- Inside a hollow sheet-metal door, a handle's shaft turns in a sleeve fixed to the front skin. This part steadies the sleeve's inner end and gives the handle two resting positions, 90° apart.
- Datum: shaft axis and the skin's outer face; x right seen from the front, depth counted inward.
- Sleeve: 20 outside, reaching to depth 27.
- Door's side wall: inner face at x −36.
- Upright stiffener: flat face at depth 19, from x 19.5 to 49.5.
- A spring plunger turns with the handle on a radius of 20. Its ball is 4.5 and its nose stands at depth 21. It rests straight above the shaft and straight to the left.
- A coil spring, 25 outside, bears on this part from behind with about 60 N.
- Load: 80 N outward on the handle, 100 below the shaft.
- 2,000 a year.

A pull of 80 N at 100 mm tilts the sleeve with 8 N m. Skin and bridge are about 19 mm apart, so the bridge must hold some 415 N in its own plane. Sheet is stiff in that direction: 1.5 mm DC01 sees 415 / (20 x 1.5) = 14 MPa at the hole.

The strip is 56 wide. It lies on the stiffener's face at depth 19, overlaps it by 15, and ends at the side wall in a flange 16.5 long. Both ends are welded, so it closes a short box round the shaft.

The sleeve passes a hole of 20.2. Two holes of 3.4 on the 20 radius are the detents; the 4.5 ball sinks 0.8 into them and doesn't reach through the sheet. Laser-cutting all three holes in one set-up keeps the resting positions true to the shaft. The bridge is coated with the door.

The model, in FreeCAD:

```python
"""Latch bridge. Spans from the door's edge to its stiffener, and holds the sleeve's inner end against a pull on the handle. The detent's ball drops into its two holes. Origin: on the shaft's axis, level with the skin's outer face; y points up and z out toward the user, so that depth is -z."""

import math
import FreeCAD as App
import Part
from FreeCAD import Vector

SHEET = 1
STRAP = 1.5
WIDTH = 480
SIDE = WIDTH / 2
FLANGE = 15
POST_X = 168.5
STIFFENER_H = 18
HANDLE_X = -203
HANDLE_TURN = 90
SLEEVE_D = 20
BRIDGE_W = 56
BRIDGE_IN = SHEET + STIFFENER_H + STRAP
DETENT_R = 20
DETENT_HOLE = 3.4


def polar(r, degrees):
    return r * math.cos(math.radians(degrees)), r * math.sin(math.radians(degrees))


def folded(t, end, edge, top, foot, y):
    """Section of bent sheet in x, z, at y: a strap under top from end to edge, and a flange down to foot. The inner radius is t."""
    def bend(r):
        points = [polar(r, degrees) for degrees in (90, 135, 180)]
        return [Vector(edge + 2 * t + u, y, top - 2 * t + v) for u, v in points]

    outer, inner = bend(2 * t), bend(t)
    end_top, end_under = Vector(end, y, top), Vector(end, y, top - t)
    foot_out, foot_in = Vector(edge, y, foot), Vector(edge + t, y, foot)
    curves = [
        Part.LineSegment(end_top, outer[0]),
        Part.Arc(*outer),
        Part.LineSegment(outer[2], foot_out),
        Part.LineSegment(foot_out, foot_in),
        Part.LineSegment(foot_in, inner[2]),
        Part.Arc(*reversed(inner)),
        Part.LineSegment(inner[0], end_under),
        Part.LineSegment(end_under, end_top),
    ]
    return Part.Face(Part.Wire([c.toShape() for c in curves]))


def hole(d, x=0, y=0):
    return Part.makeCylinder(d / 2, BRIDGE_IN, Vector(x, y, -BRIDGE_IN))


edge, end = SHEET - SIDE - HANDLE_X, -POST_X - HANDLE_X
section = folded(STRAP, end, edge, STRAP - BRIDGE_IN, -BRIDGE_IN - FLANGE, -BRIDGE_W / 2)
part = section.extrude(Vector(0, BRIDGE_W, 0))
part = part.cut(hole(SLEEVE_D + 0.2))
for turn in (0, HANDLE_TURN):
    part = part.cut(hole(DETENT_HOLE, *polar(DETENT_R, 90 + turn)))

result = part
Part.show(result)
```
